This part carries the battery column on top of a flying camera carrier's frame; 12 are needed a year. From its centre, with y along the 30 mm wide beam beneath, the beam has M4 threads at (-9, 56), (9, 76), (9, -56) and (-9, -76), and the column's foot has them at (±22, ±37), round a 70 x 48 mm cable opening. Below hang two converters with M4 threads at (±72, ±32) and a sensor with M4 through holes at (-62, 64) and (-62, 96). Cover blocks with M3 thread pairs, 12 mm apart, sit at radius 134 mm at 90° and 270°, and at 131.5 mm at 30°, 150°, 210° and 330°. Those at 90° and 270° stand on top, over the beam, which has 7 mm holes for the heads of their screws. Leads rise on both sides of the beam into the foot, and two more, 3 and 4 mm thick, at (72, -78). A hood of 281 mm inside diameter slides over the edge. The column weighs 7 kg, centred 80 mm up, and accelerates sideways at 4.5 m/s².

Everything here lies on one level, so a flat disc does the job. At 280 mm diameter it fills the hood with 0.5 mm to spare all round and still leaves 4 mm of metal outside the outermost screw holes.

Strength doesn't set the thickness. The column's 7 x 4.5 x 0.08 = 2.5 N m stresses the plate with about 9 MPa, even if only 46 mm of its width beside a cable window carries it. At 6 mm, the two threads for the sensor get one and a half diameters of M4, so no nuts are needed under the hood.

Two windows of 18 x 46 mm start 2 mm beside the beam and end at the edge of the foot's opening, so leads go straight up. A 16 mm hole takes a snap bush for the other two leads.

The disc is laser-cut from 5052-H32 plate, which needs no tool of its own. Small holes are drilled in a jig for position, and the plate is anodised.

CAD program (build123d, mm):

```python
"""Platform."""

from build123d import *

CLEARANCE = {3: 3.4, 4: 4.5, 6: 6.6}
CORE_LAND = 9
CORE_SCREWS = (56, 76)
HOOD = [(140.5, 0, 0), (140.5, 22, 100), (127, 218, 28), (45, 237, 200), (0, 237, 0)]  # inside: radius, height, rounding
BOWL = [(138, 0, 0), (138, 22, 60), (126, 76, 40), (50, 90, 200), (0, 90, 0)]
BLOCK_SCREWS = (-6.5, 6)
HOOD_BLOCKS = (90, 270)
BOWL_BLOCKS = (30, 150, 210, 330)
PLATFORM_D, PLATFORM_T, PLATFORM_WINDOW, PLATFORM_WINDOW_AT, PATCH_HOLE, PATCH_HOLE_AT = 280, 6, (18, 46), 26, 16, (72, -78)
FOOT_SCREWS = (44, 74)
CONVERTER_AT = 72
CONVERTER_SCREWS = 64
SENSOR_AT = (-62, 80)
BARS = [(-64, -82), (-32, -82), (-35, 78)]
UP = (0, 0, 1)
BOTH = (1, -1)
CENTRED_DOWN = (Align.CENTER, Align.CENTER, Align.MAX)


def grid(dx, dy):
    return [(i * dx / 2, j * dy / 2) for i in BOTH for j in BOTH]


def facing(way, *points):
    """Places at the points, with their z axis along way."""
    return [Plane(origin=p, z_dir=way).location for p in points]


def level(z, points, way=UP):
    return facing(way, *[(x, y, z) for x, y in points])


def bore(places, d, depth, lead_in=0):
    with Locations(*places):
        Cylinder(d / 2, depth, align=CENTRED_DOWN, mode=Mode.SUBTRACT)
        if lead_in:
            Cone(d / 2, d / 2 + lead_in, lead_in, align=CENTRED_DOWN, mode=Mode.SUBTRACT)


CORE_HOLES = [(s * a, s * side * CORE_LAND) for s in BOTH for a, side in zip(CORE_SCREWS, BOTH)]
PLATFORM_HOLES = [(-y, x) for x, y in CORE_HOLES]
CONVERTER_HOLES = grid(2 * CONVERTER_AT, CONVERTER_SCREWS)
SENSOR_HOLES = [(0, s * (BARS[1][0] - BARS[0][0]) / 2) for s in BOTH]
FRAME_SENSOR_HOLES = [(SENSOR_AT[0] + x, SENSOR_AT[1] + y) for x, y in SENSOR_HOLES]


def block_places(profile, angles):
    return [Rot(0, 0, a) * Pos(profile[0][0], 0) for a in angles]


def block_holes(profile, angles):
    return [tuple((p * Pos(BLOCK_SCREWS[0], s * BLOCK_SCREWS[1])).position)[:2] for p in block_places(profile, angles) for s in BOTH]


with BuildPart() as plate:
    with BuildSketch():
        Circle(PLATFORM_D / 2)
        with Locations([(s * PLATFORM_WINDOW_AT, 0) for s in BOTH]):
            RectangleRounded(*PLATFORM_WINDOW, 6, mode=Mode.SUBTRACT)
    extrude(amount=PLATFORM_T)
    bore(level(PLATFORM_T, [PATCH_HOLE_AT]), PATCH_HOLE, PLATFORM_T)
    bore(level(PLATFORM_T, PLATFORM_HOLES + grid(*FOOT_SCREWS) + CONVERTER_HOLES), CLEARANCE[4], PLATFORM_T)
    bore(level(PLATFORM_T, block_holes(HOOD, HOOD_BLOCKS) + block_holes(BOWL, BOWL_BLOCKS)), CLEARANCE[3], PLATFORM_T)
    bore(level(PLATFORM_T, FRAME_SENSOR_HOLES), 4, PLATFORM_T)

result = plate.part
```
